Design the hard body of a robot hand's middle fingertip.

Datum: the finger's outer joint, z toward the tip, y toward the back.
- It is bonded onto a steel shank 6.8 mm wide, from y 1.8 to 6.2, that ends at z 13.
- The segment below it ends at z 2.4 on the back half and at z 3.5 on the palm half. The two must not touch with the finger straight.
- A soft cap, 1.3 mm thick, will be moulded over it, flush with the bare part. It covers the palm side from about z 8 up, the flanks back to y 4, and the whole end above z 32.
- The pad's centre is at z 42, where it presses with up to 16 N, or 19 N at stall.
- Finished, the fingertip should stay within 15 mm of width and end below z 55.
- White, indoor use, knocks expected. 1,000 a year.

The stress is low. At the shank's end the moment is 19 N × 29 mm = 550 N mm on a body roughly 10 mm deep, a few MPa. Stiffness and knocks matter more, so I mould it in glass-filled nylon, PA6-GF30.

The finished outside narrows from about 12.4 mm wide at z 8 to 10.4 mm near the end, and the finished tip reaches z 49. Where the cap goes, the surface is sunk by 1.3 mm, so the rubber finishes flush.

The socket follows the shank with 0.1 mm of room for adhesive at its bottom, opening slightly toward the mouth so that its slide can draw. Beyond the shank the same slide cores a tapering hollow up to z 39, which keeps that stretch from being a thick lump that would sink on cooling. The last 9 mm under the cap stay solid, about 8 mm wide and 6 mm deep, and may still sink a little or hold a small void. The rubber fills a sink mark, and a void there matters little, since the moment at z 39 is only 19 N × 3 mm = 57 N mm. The lower edge is stepped, at z 2.7 on the back and about 4.2 on the palm side, to clear the segment below by 0.3 mm or more.

The part in CadQuery (millimetres):

```python
"""Long tip shell."""

import math
import cadquery as cq

DRAFT = 1
TIP_LENGTHS = {"Tip": 45.5, "Long tip": 49, "Short tip": 37}
TONGUE_W = 6.8
SHANK_Y0, SHANK_Y1, SHANK_END = 1.8, 6.2, 13
CAP_T = 1.3


def side(x=0.0):
    """The place of a sketch of (y, z) at x."""
    return cq.Location(cq.Plane.named("YZ", (x, 0, 0)))


def level(z=0.0):
    return cq.Location((0, 0, z))


def oblong(u0, u1, v0, v1, r=0):
    return [(u0, v0, r), (u1, v0, r), (u1, v1, r), (u0, v1, r)]


def profile(corners):
    """A face of straight lines with rounded corners."""
    points = [cq.Vector(*c[:2]) for c in corners]
    face = cq.Face.makeFromWires(cq.Wire.makePolygon(points, close=True))
    for p, corner in zip(points, corners):
        r = corner[2] if len(corner) > 2 else 0
        if r:
            face = face.fillet2D(r, [v for v in face.Vertices() if (v.Center() - p).Length < 1e-5])
    return face


def tunnel(rows):
    """A tapering passage along z through rows of z, half width, y0, y1, corner radius."""
    return cq.Solid.makeLoft([profile(oblong(-w, w, y0, y1, r)).outerWire().moved(level(z)) for z, w, y0, y1, r in rows], True)


def widening(corners, half):
    """A side outline that widens from the middle plane to both sides: what a mould takes away."""
    one = cq.Solid.extrudeLinear(profile(corners).moved(side()), cq.Vector(half, 0, 0), -DRAFT)
    return one.fuse(one.mirror("YZ"))


def between(rows, z):
    """The row at z, on curves that pass through the given rows and never overshoot them."""
    rates = [[(v - u) / (b[0] - a[0]) for u, v in zip(a, b)] for a, b in zip(rows, rows[1:])]
    slopes = [rates[0], *([2 * p * q / (p + q) if p * q > 0 else 0 for p, q in zip(a, b)] for a, b in zip(rates, rates[1:])), rates[-1]]
    k = min(max(sum(r[0] <= z for r in rows) - 1, 0), len(rows) - 2)
    h = rows[k + 1][0] - rows[k][0]
    t = (z - rows[k][0]) / h
    return [(1 + 2 * t) * (1 - t) ** 2 * a + t * (1 - t) ** 2 * h * p + t * t * (3 - 2 * t) * b + t * t * (t - 1) * h * q
            for a, b, p, q in zip(rows[k], rows[k + 1], slopes[k], slopes[k + 1])]


def steps(z0, z1, count):
    return [z0 + (z1 - z0) * k / (count - 1) for k in range(count)]


def arch(x0, x1, rise, fullness, count):
    """Evenly spaced points of half a superellipse from x1 over to x0; its flanks lean in for draft."""
    lean = 1.5 * math.tan(math.radians(DRAFT)) * rise
    turns = [(math.cos(t), abs(math.sin(t)) ** (2 / fullness) if 0 < k < 400 else 0) for k, t in enumerate(steps(0, math.pi, 401))]
    fine = [((x0 + x1) / 2 + ((x1 - x0) / 2 - lean * s) * math.copysign(abs(c) ** (2 / fullness), c), rise * s) for c, s in turns]
    run = [0]
    for a, b in zip(fine, fine[1:]):
        run.append(run[-1] + math.dist(a, b))
    spots = [(min(sum(d <= s for d in run) - 1, 399), s) for s in steps(0, run[-1], count + 1)]
    return [tuple(u + (v - u) * (s - run[i]) / (run[i + 1] - run[i]) for u, v in zip(fine[i], fine[i + 1])) for i, s in spots]


def closed(points, start):
    points = points[start:] + points[:start]
    spline = cq.Edge.makeSpline([cq.Vector(*p) for p in points], periodic=True, parameters=list(range(len(points) + 1)))
    return cq.Wire.assembleEdges([spline])


def digit_skin(rows, under, tip):
    """The smooth body of a finger segment, or what lies a given depth under it; it ends at tip in a dome."""
    rows = [between(rows, z) for z in steps(rows[0][0], rows[-1][0], round((rows[-1][0] - rows[0][0]) / 2.5))]
    rows = [(z, w - under, y0 + under, y1 - under, n) for z, w, y0, y1, n in rows]
    (z, w, y0, y1, n), last = rows[-1], rows[-2]
    for a in map(math.radians, (22, 42, 58, 71, 80, 86)):
        rise = (tip - under - z) * math.sin(a)
        across, y, half = (now + (now - was) * rise / (z - last[0]) for now, was in ((w, last[1]), ((y0 + y1) / 2, (last[2] + last[3]) / 2), ((y1 - y0) / 2, (last[3] - last[2]) / 2)))
        f = math.cos(a) ** 0.72
        rows.append((z + rise, across * f, y - half * f, y + half * f, 2 + (n - 2) * f))
    wires = []
    for z, w, y0, y1, n in rows:
        half = arch(-w, w, (y1 - y0) / 2, n, 10)[:-1]
        wires.append(closed([(s * x, (y0 + y1) / 2 + s * y, z) for s in (1, -1) for x, y in half], 14))
    return cq.Solid.makeLoft(wires)


def tip_skin(length, under=0.0):
    rows = [(1, 6.5, -3.6, 9.4, 3.4), (8, 6.2, -2.7, 9.3, 3), (length - 22, 5.8, -1.1, 8.7, 2.7), (length - 13, 5.8, -2.7, 7.2, 2.6), (length - 5, 5.2, -2.6, 5.2, 2.5)]
    return digit_skin(rows, under, length)


def cap_zone(length):
    edge = length - (15 if length < 40 else 17.5)
    return widening([(-8, 7.6), (3.2, 8.4, 3), (4.2, edge - 3.5, 2), (6.5, edge, 2), (14, edge + 0.5), (14, 60), (-8, 60)], 9).cut(tip_skin(length, CAP_T))


def tip_socket(length):
    w = TONGUE_W / 2
    socket = tunnel([(-10, w + 0.33, SHANK_Y0 - 0.33, SHANK_Y1 + 0.33, 0), (SHANK_END, w + 0.1, SHANK_Y0 - 0.1, SHANK_Y1 + 0.1, 0)])
    return socket.fuse(tunnel([(SHANK_END, 2.8, SHANK_Y0 + 0.1, SHANK_Y1 - 0.4, 0.8), (length - 10, 1.8, SHANK_Y0 + 0.35, 3.7, 0.6)]))


def tip_outside(length):
    return (
        cq.Workplane(obj=tip_skin(length))
        .cut(widening([(-8, -3), (14, -3), (14, 2.7), (4, 2.7, 1), (2.2, 4.3, 1), (-8, 4.2)], 9))
        .cut(cap_zone(length))
    )


length = TIP_LENGTHS["Long tip"]

result = tip_outside(length).cut(tip_socket(length))
```
